A robot's forearm carries a disruptor in a recoil mount, an aiming camera and two lasers on its right side. Design the piece that joins them to the arm. Coordinates are (x, z): x from the elbow axis along the arm, z upward. "Out" is distance from the arm's flat side.

- Arm: M6 threads, 13 mm deep, at (226, 24), (256, 7), (286, −9).
- Recoil mount: its foot seats 27 mm out, x 220 to 286, z 14 to 42, with M6 screws at (244, 28) and (274, 28).
- Camera: back face 27 mm out, M4 threads at x 322 and 402, z 42 and 62.
- Laser bracket: faces forward at x = 421, M4 screws 22 mm out, z 14 and 46.

A stay on the wrist, whose axis is at x = 500, sweeps a 143 mm radius and reaches 10 mm out. It must pass.

The mount and disruptor weigh about 3.5 kg, 85 mm out. Recoil force is still to be measured. Outdoor use, 100 a year.

The sweeping stay decides the shape. It needs the first 10 mm beside the arm, anywhere beyond x = 357. So a 17 mm deep foot stands on the arm and ends at x = 300, and a 10 mm plate runs forward from it to x = 421. The plate's inner face is 17 mm out, which leaves 7 mm for the stay.

Foot and plate are milled as one block of 6061-T6 in three set-ups, so the recoil crosses no joint inside the piece.

All three arm screws are countersunk, because one lies under the mount's foot. The mount's M6 threads run 15 mm deep, through the plate and into the foot. The camera's screws go in from the inner side, also countersunk, so nothing stands in the stay's way. The laser bracket screws into the plate's front edge, in the middle of its thickness.

The recoil load remains to be tested.

The model, in CadQuery:

```python
"""Tool plate.

x and z are as in the brief. y = 0 is the middle of the arm's thickness: the arm's flat side lies at y = -25, and out is toward -y.
"""

import math
import cadquery as cq

PITCH = {2.5: 0.45, 3: 0.5, 4: 0.7, 5: 0.8, 6: 1, 8: 1.25, 10: 1.5}
CLEARANCE = {2.5: 2.9, 3: 3.4, 4: 4.5, 5: 5.5, 6: 6.6, 8: 9, 10: 11}


def four(u, v, about=(0, 0)):
    return [(about[0] + a * u, about[1] + b * v) for a in (-1, 1) for b in (-1, 1)]


ARM_Y = 25
TOOL_PLATE_Y, TOOL_PLATE_T, TOOL_PLATE_END = -52, 10, 421
TOOL_SCREWS, STEM_SCREWS = [(226, 24), (256, 7), (286, -9)], [(244, 28), (274, 28)]
SIGHT_SCREWS = four(40, 10, (362, 52))
LASER_SCREWS = [(-47, 14), (-47, 46)]


def outline(flat, circles):
    """The shape that a band takes anticlockwise round circles (u, v, radius); a negative radius is a hollow, none a corner."""
    circles = [(c[0], c[1], c[2] if len(c) > 2 else 0) for c in circles]
    pairs = list(zip(circles, circles[1:] + circles[:1]))
    heading = [math.atan2(b[1] - a[1], b[0] - a[0]) + math.asin((a[2] - b[2]) / math.dist(a[:2], b[:2])) for a, b in pairs]
    touch = lambda c, t: (c[0] + c[2] * math.sin(t), c[1] - c[2] * math.cos(t))
    sketch = flat.moveTo(*touch(circles[0], heading[-1]))
    for k, (a, b) in enumerate(pairs):
        if a[2]:
            swing = (heading[k] - heading[k - 1]) % math.tau - (math.tau if a[2] < 0 else 0)
            sketch = sketch.threePointArc(touch(a, heading[k] - swing / 2), touch(a, heading[k]))
        if k < len(pairs) - 1:
            sketch = sketch.lineTo(*touch(b, heading[k]))
    return sketch.close()


def tapped(body, m, flat, points, depth):
    """A blind thread, over a pilot hole two pitches deeper."""
    core = round(m - PITCH[m], 2)
    return body.copyWorkplane(flat).pushPoints(points).cboreHole(core, m, depth, depth + 2 * PITCH[m])


def countersunk(body, m, flat, points, depth):
    return body.copyWorkplane(flat).pushPoints(points).cskHole(CLEARANCE[m], 2.24 * m, 90, depth)


inner = TOOL_PLATE_Y + TOOL_PLATE_T
foot = [(236, 22, 23), (288, -8, 12), (292, 34, 8)]

outer_face = cq.Workplane("XZ", origin=(0, TOOL_PLATE_Y, 0))
inner_face = cq.Workplane("ZX", origin=(0, inner, 0))
end_face = cq.Workplane("YZ", origin=(TOOL_PLATE_END, 0, 0))

plate = outline(
    cq.Workplane("XZ", origin=(0, inner, 0)),
    [(236, 22, 23), (288, -8, 12), (330, -12, -12), (TOOL_PLATE_END, 2), (TOOL_PLATE_END, 70), (318, 62, 8), (296, 58, -12)],
).extrude(TOOL_PLATE_T)
plate = plate.union(outline(cq.Workplane("XZ", origin=(0, -ARM_Y, 0)), foot).extrude(-ARM_Y - inner))
plate = countersunk(plate, 6, outer_face, TOOL_SCREWS, -ARM_Y - TOOL_PLATE_Y)
plate = tapped(plate, 6, outer_face, STEM_SCREWS, 15)
plate = countersunk(plate, 4, inner_face, [(z, x) for x, z in SIGHT_SCREWS], TOOL_PLATE_T)
plate = tapped(plate, 4, end_face, LASER_SCREWS, 12)

result = plate
```
